Behind a clock's face stands a 2 mm acrylic panel, 494 mm long and held in a groove round its edge. Its bottom and top edges lie 2.3 and 203.7 mm above the table. Pushing in a power plug bends it forward. Two upright members, 44.5 mm either side of the middle, must take that load; the worse one sees 19 N at 69.5 mm above the table.

Each has to pass the side wings of two servo holders on the panel's back. These are 16.5 mm tall, centred 68.9 and 130.9 mm above the table, and stand out 4.9 mm. They must still tilt out for repair. Servo leads cross 9.8 mm behind the panel, a cable clip fills the space up to 17.5 mm above the table, and the top rail begins at 197 mm. That makes 4,000 members a year, used indoors.

A strip standing on edge gives much stiffness for its weight. It is laser cut from 2 mm acrylic, the panel's own material, so the two bond well and grow alike. No tool is needed.

The strip is 9.3 mm deep, just short of the leads, and runs from 19 to 196 mm above the table, clear of clip and rail. Two arches, 19.5 mm long and 6.4 mm deep, leave 1.5 mm round each holder so that it can tilt out. Their corners are rounded to 1.5 mm.

The lower arch lies right at the load, so it decides the strength. The moment there is 19.4 x 67.2 x 134.2 / 201.4 = 870 N mm. The 2.9 mm bridge over the arch and the panel work as a pair 8.85 mm apart, which puts a mean stress of 870 / (2 x 2.9 x 8.85) = 17 MPa in the bridge, with some local bending on top. Acrylic bears some 60. The glue seam still needs a test.

The part in CadQuery (millimetres):

```python
"""Stiffener. x upward from the clock's middle, 103.5 mm above the table; y rearward from the panel's back. Two arches bridge the holders' wings."""

import cadquery as cq

HEIGHT = 207
MID_Z = HEIGHT / 2
SHEET = 2
STIFFENER_H = 9.3
STIFFENER_Z = (19, 196)
STIFFENER_ROOM = 1.5  # lets a holder tilt out from under an arch
PITCH = 62  # between the two holders
SCREW_ALONG = -2
POST_ALONG = -5.3
POST_H = 4.9
WING_L = 16.5
WING_ALONG = (POST_ALONG + SCREW_ALONG) / 2


arches = (
    cq.Workplane("XY")
    .pushPoints([(way * PITCH / 2 + WING_ALONG, 0) for way in (-1, 1)])
    .rect(WING_L + 2 * STIFFENER_ROOM, 2 * (POST_H + STIFFENER_ROOM))
    .extrude(SHEET)
    .edges("|Z")
    .fillet(1.5)
)

stiffener = (
    cq.Workplane("XY")
    .box(STIFFENER_Z[1] - STIFFENER_Z[0], STIFFENER_H, SHEET, centered=False)
    .translate((STIFFENER_Z[0] - MID_Z, 0, 0))
    .cut(arches)
)

result = stiffener
```
